Every voltage tap of a battery contact unit ends in a soldered wire and a small fuse on a bare aluminium pad. This part protects that joint from condensation and vibration. Datum: pad's top z = 0, y along the wire from the stack's middle, x = 0 on the wire; mm.

- Wire: centre z 0.55; insulation 1.0 across up to y 26, bare strands 0.8 across to y 28.5.
- Fuse: 1.6 wide, 1.0 high, y 28.5 to 31.7.
- Its welded tag: 4.4 wide, 0.2 thick, y 30.2 to 31.7.
- Its insulating foot: 3 wide, 0.1 thick, y 25 to 30.2.
- Cover all bare metal of the joint with 1 mm to spare in plan, and 2 mm of the insulation.
- The pad is flat from y 23 outwards and reachable only from above.
- 1,200,000 a year.

A moulded cover would still need a sealant, so the sealant itself is the part: light-curing epoxy, dispensed over the finished joint and cured from above. The wire shades the resin beneath it, so the grade must be one that heat cures too, and a warm oven then finishes the drop. It needs no mould.

The drop is 7 mm wide and 10.5 mm long, from y = 23.8 to 34.3. It grips 2.2 mm of insulation, and its sides pass the 4.4 mm tag by 1.3 mm. The outer end is a half round, which still leaves 1.1 mm at the tag's corners.

At 1.6 mm high it covers the fuse by 0.6 mm and the wire by 0.55 mm. The top edge is rounded to 1 mm, as a dispensed drop settles. The resin closes round the strands, the fuse and its foot, so it shuts out damp and also takes the wire's shaking off the solder.

The part in OpenSCAD (millimetres):

```openscad
// Adhesive cap. Here y = 0 is the drop's inner end, 23.8 from the stack's middle.

$fn = 96;

WIRE_D = 1;
WIRE_Z = 0.55;
CAP_W = 7;
CAP_L = 10.5;
CAP_H = 1.6;
CAP_R = 1;
CAP_Y = 23.8;
BARE_IN = 26;
BARE_OUT = 28.5;
BARE_D = 0.8;
// at the wire's tip, under the cap
FUSE_L = 3.2;
FUSE_W = 1.6;
FUSE_H = 1;
TAG_W = 4.4;
TAG_L = 1.5;
TAG_T = 0.2;
// the fuse's foot reaches 1 under the wire's insulation
FOOT_W = 3;
FOOT_L = 5.2;
FOOT_T = 0.1;
eps = 0.01;

// A chip fuse on an insulating foot: the wire is soldered to its end at y = 0, and its tag is welded to the pad.
module fuse() {
    translate([-FUSE_W / 2, 0, -eps])
        cube([FUSE_W, FUSE_L, FUSE_H + eps]);
    translate([0, FUSE_L - TAG_L, -eps]) {
        translate([-TAG_W / 2, 0, 0])
            cube([TAG_W, TAG_L, TAG_T + eps]);
        // The foot keeps the bare strands and their solder off the pad
        translate([-FOOT_W / 2, -FOOT_L, 0])
            cube([FOOT_W, FOOT_L + eps, FOOT_T + eps]);
    }
}

// A disc of the cap's height, its top edge rounded by CAP_R
module round_disc(r) {
    rotate_extrude()
        polygon(concat(
            [[0, 0], [r, 0]],
            [for (a = [0 : 3.75 : 90])
                [r - CAP_R + CAP_R * cos(a), CAP_H - CAP_R + CAP_R * sin(a)]],
            [[0, CAP_H]]
        ));
}

module cap_body() {
    corner_r = 1.2 * CAP_R;
    hull() {
        for (x = [-1, 1])
            translate([x * (CAP_W / 2 - corner_r), corner_r, 0])
                round_disc(corner_r);
        translate([0, CAP_L - CAP_W / 2, 0])
            round_disc(CAP_W / 2);
    }
}

difference() {
    cap_body();
    // The resin closes all round the insulation and the bare tip, and shuts the fuse and its weld in against the pad
    translate([0, -eps, WIRE_Z])
        rotate([-90, 0, 0])
            cylinder(d = WIRE_D, h = BARE_IN - CAP_Y + eps);
    translate([0, BARE_IN - CAP_Y - eps, WIRE_Z])
        rotate([-90, 0, 0])
            cylinder(d = BARE_D, h = BARE_OUT - BARE_IN + 2 * eps);
    translate([0, BARE_OUT - CAP_Y, 0])
        fuse();
}
```
